Drop-down gates close the long sides of a carrier's deck. This rail is the gate's lower edge and carries its hinges. Lengths count from the rail's middle, heights from the deck.

- The gate shuts between end frames 1,090 mm apart, and rests on the deck.
- Two hinges on the outer face, centred at ±352 mm. Each has two M5 screws, 36 mm apart and 18 mm up, in rivet nuts 7 mm outside and 12 mm long.
- Four 30 mm square posts stand on it, at ±208 and ±527 mm, their feet 30 mm up.
- An inductive switch, 12 mm across, looks up from the deck at 470 mm, 0.5 mm below the rail, and must sense the shut gate.
- Load: 508 N pushing outward, at worst midway between the hinges.
- One person lifts the gate by hand.
- Outdoors. Make 80 a year.

Midway between the hinges the push bends the rail with 508 N x 0.704 m / 4 = 89 Nm. Square tube of 30 x 30 x 2 mm with 2.5 mm corners has 1.89 cm³, so it sees 47 MPa. At the nearest post welds the moment has fallen to 40 Nm, or 21 MPa. 6063-T6 suits both and keeps the gate light.

The tube is sawn square at 1,084 mm, which leaves 3 mm at each end for weld distortion and paint. Its height of 30 mm puts the posts' feet where they belong.

Only the outer face is drilled: four 7 mm holes at ±334 and ±370 mm, 3 mm above the tube's centre line. The rivet nuts grip the 2 mm wall, which is too thin to tap for M5, and have room to set inside.

The underside stays whole, so the switch faces unbroken metal.

CAD program (build123d, mm):

```python
"""Gate bottom rail. It runs along x from one end, so its middle lies at x = 542; z = 0 is its centre line, 15 above the deck, and +y its outer face."""

import math
from build123d import *

CLEAR = {4: 4.5, 5: 5.5, 6: 6.6, 8: 9, 10: 11, 12: 13.5}  # clearance holes
DECK_W, DECK_L, DECK_Z = 770, 1150, 515
BEARER_L = 414
BEARER_H = 20
END_BAR_L, END_BAR_Y, END_BAR_MITRE = 761.5, 556.8, 6  # of a bar under the deck, not of this rail
RAIL, RAIL_WALL, RAIL_R = 30, 2, 2.5
FRAME_H = 390
FRAME_CLIP = 130
FRAME_BOLTS_X = (-306, -123, 123, 306)
FRAME_SLEEVE = 14
FRAME_Y = (DECK_L - RAIL) / 2
MITRE = 22.5
UPRIGHT_X = (DECK_W - RAIL) / 2
UPRIGHT_L = FRAME_H - FRAME_CLIP - RAIL / 2 * math.tan(math.radians(MITRE))
CLIP_RUN = FRAME_H - RAIL / 2 - UPRIGHT_L
GATE_H = 240
GATE_L = 1084
HINGE_Y = 352
HINGE_SCREW = 18
LATCH_Y, LATCH_Z = 500, DECK_Z + GATE_H - RAIL / 2
LATCH_SCREWS = [(x, y) for x in (-30, 2) for y in (-9.5, 9.5)]
KEEPER_SCREWS = [(FRAME_Y - LATCH_Y, y) for y in (-10, 10)]
HINGE_NUT, LATCH_NUT = (5, 7, 12), (3, 5, 9)  # rivet nuts: thread, outside and length


def outline(corners, plane=Plane.XY):
    """A sketch through corners (u, v) or (u, v, fillet radius)."""
    with BuildSketch(plane) as sketch:
        Polygon(*[c[:2] for c in corners], align=None)
        for u, v, *radius in corners:
            if radius:
                fillet(sketch.vertices().sort_by_distance((u, v, 0))[0], radius[0])
    return sketch.sketch


TUBES = {
    "Frame upright": dict(length=UPRIGHT_L, mitres=(0, MITRE), holes=[(LATCH_Z - DECK_Z + y, 0, LATCH_NUT[1]) for _, y in KEEPER_SCREWS]),
    "Frame diagonal": dict(length=CLIP_RUN * math.sqrt(2), mitres=(-MITRE, MITRE)),
    "Frame top rail": dict(length=2 * (UPRIGHT_X - CLIP_RUN), mitres=(-MITRE, MITRE)),
    "Frame bottom rail": dict(length=DECK_W - 2 * RAIL, bolts=[(DECK_W / 2 - RAIL + x, 0) for x in FRAME_BOLTS_X]),
    "Frame post": dict(length=FRAME_H - 2 * RAIL),
    "Gate top rail": dict(length=GATE_L, holes=[(GATE_L / 2 + e * (LATCH_Y + x), z, LATCH_NUT[1]) for e in (-1, 1) for x, z in LATCH_SCREWS]),
    "Gate bottom rail": dict(length=GATE_L, holes=[(GATE_L / 2 + y + dy, HINGE_SCREW - RAIL / 2, HINGE_NUT[1])
                                                   for y in (-HINGE_Y, HINGE_Y) for dy in (-HINGE_SCREW, HINGE_SCREW)]),
    "Gate post": dict(length=GATE_H - 2 * RAIL),
    "Deck bearer": dict(length=BEARER_L, depth=BEARER_H),
    "Deck end bar": dict(length=END_BAR_L, mitres=(END_BAR_MITRE, -END_BAR_MITRE), bolts=[(END_BAR_L / 2 + x, FRAME_Y - END_BAR_Y) for x in FRAME_BOLTS_X]),
}


def tube(length, mitres=(0, 0), depth=RAIL, holes=(), bolts=()):
    """A length of square tube along x from 0; a positive mitre moves the cut's +y side toward +x."""
    start, end = (RAIL * math.tan(math.radians(m)) for m in mitres)
    with BuildPart() as rail:
        with BuildSketch(Plane.YZ.offset(-RAIL)):
            RectangleRounded(RAIL, depth, RAIL_R)
            RectangleRounded(RAIL - 2 * RAIL_WALL, depth - 2 * RAIL_WALL, RAIL_R - RAIL_WALL, mode=Mode.SUBTRACT)
        extrude(amount=length + 2 * RAIL)
        extrude(outline([(-start, -RAIL), (length - end, -RAIL), (length + end, RAIL), (start, RAIL)]), RAIL, both=True, mode=Mode.INTERSECT)
        for x, z, d in holes:
            with Locations(Location((x, RAIL / 2, z), (-90, 0, 0))):
                Hole(d / 2, RAIL / 4)
        for x, z in bolts:
            with Locations(Location((x, -RAIL / 2, z), (90, 0, 0))):
                Hole(CLEAR[8] / 2)
                Hole(FRAME_SLEEVE / 2, RAIL / 4)
    return rail.part


result = tube(**TUBES['Gate bottom rail'])
```
